- Design the first moving link of a robot arm. It joins joint 1 to joint 2, whose axes cross at right angles; that crossing is the datum.
- **Joint 1** ends in a drum of Ø81.96, which lies 74 to 86 mm from the datum, with six radial M4 threads at 80 mm. In front of it a Ø72 nose reaches to a fixed band of Ø90, which ends at 107 mm.
- **Joint 2** is a drive cartridge. Its mounting face lies 44 mm from the datum along axis 2. Behind that face it has a sleeve of Ø64.96 and reaches 74 mm deep. It is held by six M4 screws on a 75 mm circle, which enter 9 mm, and a 3 mm dowel.
- The wiring runs inside, from one joint to the other.
- Beyond joint 2 hang 14 kg, with their centre up to 0.56 m out. Either joint gives up to 107 N m.
- It is in public view, near steam. 100 a year.

The link must swallow a 74 mm deep drive and still leave room for wires, so it is a hollow elbow: a round-ended barrel of Ø86 for joint 2, and a neck that widens to Ø90 at joint 1.

No cutter reaches such an inside. At 100 a year it is sand cast in A356 round one core, with 3.5 mm walls. The barrel's back is crowned for draft, and a 10 mm radius blends neck and barrel.

Two seats are machined. The neck is bored Ø82, 32 mm deep, to slide over the drum up to 1 mm from the band. Six countersunk M4 screws hold it; at 107 N m each takes 107 / (6 x 0.041) = 435 N. The other seat is bored Ø65, in a rim deep enough for the M4 threads.

At the countersinks the arm's weight bends the neck with 14 x 9.81 x 0.64 = 88 N m, and joint 2 at its peak with 107 x 0.64 / 0.56 = 122 N m. With the countersinks' width taken out, about 17,500 mm³ of section modulus remain: 7 MPa. The same bending loads the outermost screw with 122 / (3 x 0.041) = 992 N along the neck. With the 435 N across it from joint 1 that makes 1,080 N; an M4 screw of class 8.8 shears at about 4,000 N. The seats are masked when the link is painted.

CAD program (build123d, mm):

```python
"""Shoulder link."""

import math
from typing import NamedTuple
from build123d import *

J2_HEIGHT = 267


class Drive(NamedTuple):
    """The inside of one size of joint cartridge; its z runs toward the output, from the face that sits on the link."""
    name: str
    gear_d: float  # the gear unit's fixed ring: diameter, height, screw circle, screws
    gear_h: float
    bolt_circle: float
    bolt: float
    bolt_l: float
    output_d: float  # its output ring: diameter, height of the face, screw circle, screws
    output_z: float
    output_circle: float
    output_screw: float
    spline_d: float  # the flexible cup: diameter, and the height of its floor
    cup_z: float
    sleeve_d: float  # pilot in the link, and the depth of the link's rim
    rim: float
    stator_d: float
    stator_bore: float
    stator_l: float
    board_d: float
    lead_d: float  # each of the motor's three leads, and how far from the axis and from each other they meet the board
    lead_r: float
    lead_pitch: float
    rated: float  # N m at the joint
    peak: float
    brake: float  # N m at the motor


LARGE = Drive("Large", 80, 20, 73, 4, 35, 58, 35, 46, 5, 51, 24.5, 65, 10, 60, 38, 30, 63, 2.1, 27.3, 9, 52, 107, 0.8)  # size 20, J3
SHOULDER = LARGE._replace(name="Shoulder", gear_d=85, gear_h=15, bolt_circle=75, bolt_l=30, output_z=47, spline_d=62, cup_z=35.5, stator_l=42, rated=80)  # size 25, J1 and J2
NOSE_L = SHOULDER.output_z - LARGE.output_z  # by so much the gear unit of J1 and J2 is longer than that of J3
PRESS = 0.02
DOWEL = 3
PLUG_ANGLE = 60
BARREL = 86
ROOT = 90
NARROW_BAND, BAND_GAP = 14, 1
J1_BAND = 146
BARREL_RIM = 44
HUB_H = 12
CAST_WALL, CAST_FILLET, STOCK = 3.5, 2.2, 1.5  # the links' wall, their inside corners, and the machining stock in their seats
PITCH = {2.5: 0.45, 3: 0.5, 4: 0.7, 5: 0.8, 6: 1, 8: 1.25, 12: 1.75}
CLEARANCE = {2.5: 2.7, 3: 3.4, 4: 4.5, 5: 5.5, 6: 6.6, 8: 9}
DOWN = (Align.CENTER, Align.CENTER, Align.MAX)


class Holes(NamedTuple):
    """Like holes in one face, whose z points out of the piece. kind: drill, ream, tap, or blind tap (drilled three pitches deeper)."""
    face: Plane
    points: list
    d: float
    depth: float
    kind: str = "drill"
    sink: float = 0  # diameter of a 90 degree countersink
    fine: float = 0  # pitch of a fine thread

    @property
    def pitch(self):
        return self.fine or PITCH[self.d]


def circle_of(diameter, count, first=0):
    return [(diameter / 2 * math.cos(a), diameter / 2 * math.sin(a)) for a in (math.radians(first + 360 * k / count) for k in range(count))]


def radial(face, diameter, z, count, first=0):
    """Planes round a cylinder that stands on face, looking outward."""
    return [Plane(face.location * Rot(0, 0, first + 360 * k / count) * Pos(diameter / 2, 0, z) * Rot(0, 90, 0)) for k in range(count)]


def drill(patterns):
    for holes in patterns:
        with Locations(holes.face.offset(0.5)), Locations(*holes.points):
            Cylinder(holes.d / 2, holes.depth + 0.5, align=DOWN, mode=Mode.SUBTRACT)
            if holes.kind == "blind tap":
                Cylinder((holes.d - holes.pitch) / 2, holes.depth + 3 * holes.pitch + 0.5, align=DOWN, mode=Mode.SUBTRACT)
            if holes.sink:
                Cone(1, holes.sink / 2 + 0.5, holes.sink / 2 - 0.5, align=DOWN, mode=Mode.SUBTRACT)


def outline(points):
    """A polygon; a third number breaks that corner: positive a chamfer, negative a radius."""
    with BuildSketch(mode=Mode.PRIVATE) as sketch:
        with BuildLine():
            Polyline(*[p[:2] for p in points], close=True)
        make_face()
        for x, y, size in (p for p in points if len(p) > 2):
            corner = vertices().sort_by_distance((x, y, 0))[0]
            chamfer(corner, size) if size > 0 else fillet(corner, -size)
    return sketch.sketch


def turn(points, on=Plane.XY, mode=Mode.ADD):
    """Revolves (radius, z) points about the z of a plane."""
    revolve((on * (Plane.XZ * outline(points))).faces(), Axis(on.origin, on.z_dir), mode=mode)


HEADS = {"ISO4762": {2.5: (4.5, 2.5, 2), 3: (5.5, 3, 2.5), 4: (7, 4, 3), 5: (8.5, 5, 4), 6: (10, 6, 5), 8: (13, 8, 6)},  # head diameter, height, key
         "ISO10642": {3: (6.72, 1.86, 2), 4: (8.96, 2.48, 2.5), 5: (11.2, 3.1, 3), 6: (13.44, 3.72, 4), 8: (17.92, 4.96, 5)},
         "ISO7380": {4: (7.6, 2.2, 2.5), 5: (9.5, 2.75, 3), 6: (10.5, 3.3, 4), 8: (14, 4.4, 5)},
         "TAPPING": {2.9: (5.5, 2.4, 1.5), 4.2: (8, 3.5, 2), 4.8: (9.1, 4, 2.5)}}


class Seat(NamedTuple):
    """A machined end of a casting: its face (z outward), the outside diameter there, the bore, how deep it is bored and how deep the rim reaches."""
    face: Plane
    outer: float
    bore: float
    depth: float
    rim: float
    holes: list
    edge: float = 0  # chamfer on the face's outer edge


class Casting(NamedTuple):
    """A link lying in its parting plane. barrels along y: (x, diameter, back, rim, corner radius). neck: sections (x0, y0, x1, y1, half height, fullness)."""
    barrels: list
    neck: list
    blend: float
    seats: list


def cartridge_seat(drive, outer, origin, outward, harness):
    """Takes a cartridge, turned so that its board's inlet plug looks toward the harness."""
    face = Plane(Plane(origin, harness, outward).location * Rot(0, 0, PLUG_ANGLE))
    return Seat(face, outer, drive.sleeve_d, drive.rim + 0.5, drive.rim, [Holes(face, circle_of(drive.bolt_circle, 6), drive.bolt, drive.rim + 0.5, "tap"),
                                                                          Holes(face, circle_of(drive.bolt_circle, 1, 30), DOWEL - PRESS, drive.rim + 0.5, "ream")])


def hub_seat(outer, origin, outward, depth, screw):
    """Slides over a hub, and is held by six countersunk screws."""
    face = Plane(origin, (0, 1, 0), outward)
    return Seat(face, outer, outer - 8, depth, depth + CAST_WALL,
                [Holes(p, [(0, 0)], CLEARANCE[screw], 4.5, sink=HEADS["ISO10642"][screw][0] + 0.8) for p in radial(face, outer, HUB_H / 2 - depth, 6, 30)])


SKIRT_X = J1_BAND + NARROW_BAND + BAND_GAP - J2_HEIGHT


def upright(x, y0, y1, half, fullness=2):
    return x, y0, x, y1, half, fullness


SHOULDER_LINK = Casting(
    [(0, BARREL, -44, BARREL_RIM, 24)],
    [upright(SKIRT_X, -45, 45, 45), upright(-96, -45, 45, 45), upright(-86, -45, 45, 45), upright(-74, -44.5, 44.5, 44.5), upright(-58, -43, 38, 42),
     upright(-40, -41.5, 31, 39), upright(-20, -41, 28, 38), upright(0, -41, 28, 37.5)], 10,
    [cartridge_seat(SHOULDER, BARREL, (0, BARREL_RIM, 0), (0, 1, 0), (-1, 0, 0)), hub_seat(ROOT, (SKIRT_X, 0, 0), (-1, 0, 0), SHOULDER.output_z - NOSE_L - NARROW_BAND - BAND_GAP + HUB_H, 4)])


def oval(centre, u, v, below, above, half, fullness):
    """A section that reaches below and above its centre along u, and half to each side along v."""
    points = []
    for c, s in circle_of(2, 24):
        reach = (abs(c) ** fullness + abs(s) ** fullness) ** (-1 / fullness)
        points.append(centre + u * (reach * c * (above if c > 0 else below)) + v * (reach * s * half))
    return Face(Wire([Edge.make_spline(points, periodic=True, parameters=list(range(25)))]))


def neck(rows, inset):
    """Where the outline runs at a steep slant to a section, that end is set in further, so that the wall stays even."""
    ends, sections = [(Vector(x0, y0), Vector(x1, y1)) for x0, y0, x1, y1, *_ in rows], []
    for k, ((a, b), (*_, half, fullness)) in enumerate(zip(ends, rows)):
        way = (b - a).normalized()
        slants = [way.cross((q - p).normalized()).length for p, q in zip(ends[max(k - 1, 0)], ends[min(k + 1, len(rows) - 1)])]
        sections.append(oval((a + b) / 2, way, Vector(0, 0, 1), *[(b - a).length / 2 - inset / (1 if slant > 0.9 else slant) for slant in slants], half - inset, fullness))
    loft(sections)


def barrel(on, d, back, rim, corner, inset, crown=0.035):
    """A round-ended barrel along the z of a plane; its back is crowned for draft."""
    r = d / 2 - inset
    turn([(0, back + inset), (r, back + inset + crown * r, inset - corner), (r, rim), (0, rim)], on)


def along_y(x):
    return Plane((x, 0, 0), (0, 0, -1), (0, 1, 0))


def link_skin(link):
    with BuildPart() as skin:
        for x, *sizes in link.barrels:
            barrel(along_y(x), *sizes, 0)
        neck(link.neck, 0)
        lofted = faces().filter_by(GeomType.BSPLINE).edges()
        fillet([e for e in lofted if any(e.is_same(o) for f in faces() if f.geom_type not in (GeomType.BSPLINE, GeomType.PLANE) for o in f.edges())], link.blend)
    return skin.part


def cored(seat):
    """Leaves the seat's rim standing in a link's room, with stock in its bore."""
    with Locations(seat.face.offset(1)):
        Cylinder(seat.outer / 2, seat.rim + 1, align=DOWN, mode=Mode.SUBTRACT)
        Cylinder(seat.bore / 2 - STOCK, seat.rim + 3, align=DOWN)
    under_rim = seat.face.from_local_coords((0, 0, -seat.rim))
    corner = [e for e in edges().filter_by(GeomType.CIRCLE) if e.is_closed and (e.arc_center - under_rim).length < 0.01 and e.radius > seat.bore / 2 + CAST_FILLET]
    if corner:
        fillet(corner, CAST_FILLET)


def link_room(link):
    with BuildPart() as room:
        for x, *sizes in link.barrels:
            barrel(along_y(x), *sizes, CAST_WALL)
        neck(link.neck, CAST_WALL)
        for seat in link.seats:
            cored(seat)
    return room.part


def machine(seat):
    r = seat.bore / 2
    turn([(0, 0.5), (r + 1, 0.5), (r, -0.5), (r, -seat.depth), (0, -seat.depth)], seat.face, Mode.SUBTRACT)
    if seat.edge:
        rim = seat.outer / 2
        turn([(rim - seat.edge - 1, 1), (rim + 1, 1), (rim + 1, -seat.edge - 1)], seat.face, Mode.SUBTRACT)
    drill(seat.holes)


skin = link_skin(SHOULDER_LINK)
room = link_room(SHOULDER_LINK)
seats = SHOULDER_LINK.seats

with BuildPart() as link:
    add(skin)
    add(room, mode=Mode.SUBTRACT)
    for seat in seats:
        machine(seat)

result = link.part
```
